The mower's blade needs a guard that rides with it through all cutting heights. Grass must get in from front and sides; a level 12 mm finger mustn't, from any side.

Origin on the blade's axis, y forward, z up from its underside. The blade is 250 across and 2 thick. Its hub is 44 across to z 10, then 24 to z 20; a set screw at z 15 faces rearward and needs a key. The motor housing offers four M4 threads on a 48 circle, on the axes, with seats at z 23.

At the highest cut the chassis comes down to z 17 over x ±78, y -128 to 58, except within 37 of the axis. Screw heads at (±57,-94) and (±57,40) reach z 13. Caster tyres sweep to 141 from the axis.

A root 30 wide can push at blade level with 87 N. 4,000 yearly.

A dish covers the blade, and 37 teeth hang from the front 216 degrees of its rim. They start at a radius of 130 mm, 5 mm outside the blade, and end 3 mm under it. At 6 degrees apart and 5 mm thick they leave about 9 mm, so grass passes and the finger doesn't.

In front and at the sides the rim rises to z 26, for tall openings. Behind, the dish stays flat at z 10 to pass under the chassis, and a closed skirt replaces the teeth. Fifteen ribs stiffen it up to z 14 and run between the screw heads. A 10 mm window behind the hub lets the key in.

A root may meet a single tooth first: 87 N x 22 mm / 39 mm³ = 49 MPa where a front tooth joins the dish. Towards the sides it's more: 60 degrees off the front the push comes aslant, 87 N x 22 mm x (0.5 / 38.7 mm³ + 0.87 / 32.8 mm³) = 75 MPa. That asks for PA6-GF30, which breaks at about 110 MPa when moist. Teeth only 3 mm thick would reach 164 MPa there, and a broken tooth lets the finger in. The part is moulded with a plain core, since everything draws downward.

CAD program (FreeCAD, mm):

```python
"""Front comb. A dish over the whole blade. Its teeth, and behind them a skirt that keeps off a hand from behind, end just under the blade at every cutting height."""

import math
import FreeCAD as App
import Part
from FreeCAD import Vector

WALL = 3
CLEAR = 4.6
TEETH, TOOTH_PITCH, TOOTH_R, TOOTH_W, TOOTH_T, TOOTH_TIP = 37, 6, 130, 6, 5, -3  # grass passes between them and a 12 mm finger doesn't; thick enough for a root that pushes aslant
COMB_HALF, COMB_RIBS, COMB_RIB_PITCH, COMB_RIB_TOP = 113, 15, 22, 14  # degrees; the ribs pass between the screw heads under the chassis at the highest cut
COMB_HUB_R, COMB_HUB_Z, COMB_WEB_R, COMB_WEB_Z, COMB_RIM_R, COMB_RIM_Z = 33, 23, 108, 10, 126, 26
COMB_BORE = 30
COMB_PCD = 48
COMB_R, COMB_SKIRT_T, KEY_WINDOW, KEY_WINDOW_Y = TOOTH_R + TOOTH_W + 1, 2.4, (10, 10), -33.2  # the window lets a key reach the hub's set screw

ORIGIN, X_AXIS, Z_AXIS = Vector(0, 0, 0), Vector(1, 0, 0), Vector(0, 0, 1)


def tan(degrees):
    return math.tan(math.radians(degrees))


def polar(r, degrees):
    return r * math.cos(math.radians(degrees)), r * math.sin(math.radians(degrees))


def circle_of(d, count, start=45):
    return [polar(d / 2, start + 360 / count * k) for k in range(count)]


def both(half):
    """The whole of a symmetric outline."""
    return [*half, *[(-x, y, r) for x, y, r in reversed(half) if x]]


def rect(w, l, r, x=0, y=0):
    return [(x + a * w / 2, y + b * l / 2, r) for a, b in ((1, -1), (1, 1), (-1, 1), (-1, -1))]


def drawn_in(corners, inset, z=0):
    """Each corner of an outline that is drawn in by inset: its point and radius, the ways into it and out of it, and its turn."""
    for before, here, after in zip(corners[-1:] + corners[:-1], corners, corners[1:] + corners[:1]):
        p = Vector(*here[:2], z)
        a, b = (p - Vector(*before[:2], z)).normalize(), (Vector(*after[:2], z) - p).normalize()
        turn, na, nb = math.atan2(a.cross(b).z, a.dot(b)), Vector(-a.y, a.x, 0), Vector(-b.y, b.x, 0)
        yield p + (na + nb) * (inset / (1 + na.dot(nb))), max(here[2] - math.copysign(1, turn) * inset, 0.4), a, b, turn


def outline(corners, inset=0, z=0):
    """A wire at height z through rounded corners, drawn in by inset."""
    arcs = []
    for p, r, a, b, turn in drawn_in(corners, inset, z):
        run = r * math.tan(abs(turn) / 2)
        centre = p - a * run + Vector(-a.y, a.x, 0) * math.copysign(r, turn)
        arcs.append((p - a * run, centre + (p - centre).normalize() * r, p + b * run))
    edges = []
    for arc, then in zip(arcs, arcs[1:] + arcs[:1]):
        edges += [Part.Arc(*arc).toShape(), Part.LineSegment(arc[2], then[0]).toShape()]
    return Part.Wire(edges)


def drafted(corners, z0, z1, inset, draft):
    """An outline extruded from z0 to z1, narrowing by its draft."""
    return Part.makeLoft([outline(corners, inset, z0), outline(corners, inset + abs(z1 - z0) * tan(draft), z1)], True, True)


def pin(x, y, z0, z1, d):
    return Part.makeCylinder(d / 2, z1 - z0, Vector(x, y, z0))


def turned(*profile):
    """A profile (radius, z) revolved about z."""
    points = [Vector(r, 0, z) for r, z in profile]
    return Part.Face(Part.makePolygon(points + points[:1])).revolve(ORIGIN, Z_AXIS, 360)


def fan(shape, r, count, pitch):
    """Copies of a shape at radius r, pitch degrees apart and centred on the front."""
    start = 90 - (count - 1) * pitch / 2
    return [shape.translated(Vector(r, 0, 0)).rotated(ORIGIN, Z_AXIS, start + k * pitch) for k in range(count)]


def behind_comb(z0, z1, t):
    """The sector behind the teeth, widened by t."""
    half = [(170, -170, 6), (*polar(180, 90 - COMB_HALF), 6), (*polar(90, 90 - COMB_HALF), 6), (0, -90, 20)]
    return drafted(both(half), z0, z1, -t, 3)


def comb_body(t, edge=COMB_R):
    """All that lies under the comb's dish, t inside its skin. Behind the teeth it stays flat, to pass under the chassis."""
    foot = -20 - t
    section = [(5 - t, foot, 0.5), (edge + t + (COMB_RIM_Z + 20) * tan(1), foot, 0.5), (edge + t, COMB_RIM_Z - t, 0.5), (COMB_RIM_R + t * 0.4, COMB_RIM_Z - t, 4.5 - t), (COMB_WEB_R + t * 0.4, COMB_WEB_Z - t, 2 + t),
               (COMB_HUB_R + 1 - t, COMB_WEB_Z - t, 1.5 + t), (COMB_HUB_R - t, COMB_HUB_Z - t, 4.5 - t), (5 - t, COMB_HUB_Z - t, 0.5)]
    flat = behind_comb(COMB_RIM_Z + 1, COMB_WEB_Z - t, t)
    flat = flat.makeFillet(1.5 + t, [e for e in flat.Edges if e.CenterOfMass.z < COMB_WEB_Z - t + 0.1])
    # the seam of the revolved faces lies at the back, where the flat and the key window cut them away
    face = Part.Face(outline(section)).rotated(ORIGIN, X_AXIS, 90).rotated(ORIGIN, Z_AXIS, -90)
    return face.revolve(ORIGIN, Z_AXIS, 360).cut(flat).removeSplitter()


root, skirt_r = COMB_WEB_Z - 1, TOOTH_R + COMB_SKIRT_T
skirt = turned((TOOTH_R, root), (TOOTH_R + 0.2, TOOTH_TIP), (skirt_r - 0.2, TOOTH_TIP), (skirt_r, root)).common(behind_comb(root, TOOTH_TIP, 1))

rib = drafted(rect(COMB_WEB_R - COMB_HUB_R + 8, 2.2, 0.5, (COMB_WEB_R + COMB_HUB_R) / 2 + 2.5), COMB_RIB_TOP, COMB_WEB_Z - 1, 0, -1)
comb = comb_body(0).multiFuse(fan(rib, 0, COMB_RIBS, COMB_RIB_PITCH)).removeSplitter()

comb = comb.cut(comb_body(WALL))
comb = comb.cut(drafted(rect(*KEY_WINDOW, 2, 0, KEY_WINDOW_Y), COMB_RIM_Z + 1, 0, 0, 3))

tooth = drafted(rect(TOOTH_W, TOOTH_T, 1), TOOTH_TIP, COMB_RIM_Z - 1, 0, -0.55)
comb = comb.multiFuse(fan(tooth, TOOTH_R + TOOTH_W / 2, TEETH, TOOTH_PITCH)).removeSplitter()
comb = comb.fuse(skirt).removeSplitter()

for x, y, d in [(0, 0, COMB_BORE), *[(*at, CLEAR) for at in circle_of(COMB_PCD, 4, 0)]]:
    comb = comb.cut(pin(x, y, 0, COMB_HUB_Z, d))

result = comb.removeSplitter()
Part.show(result)
```
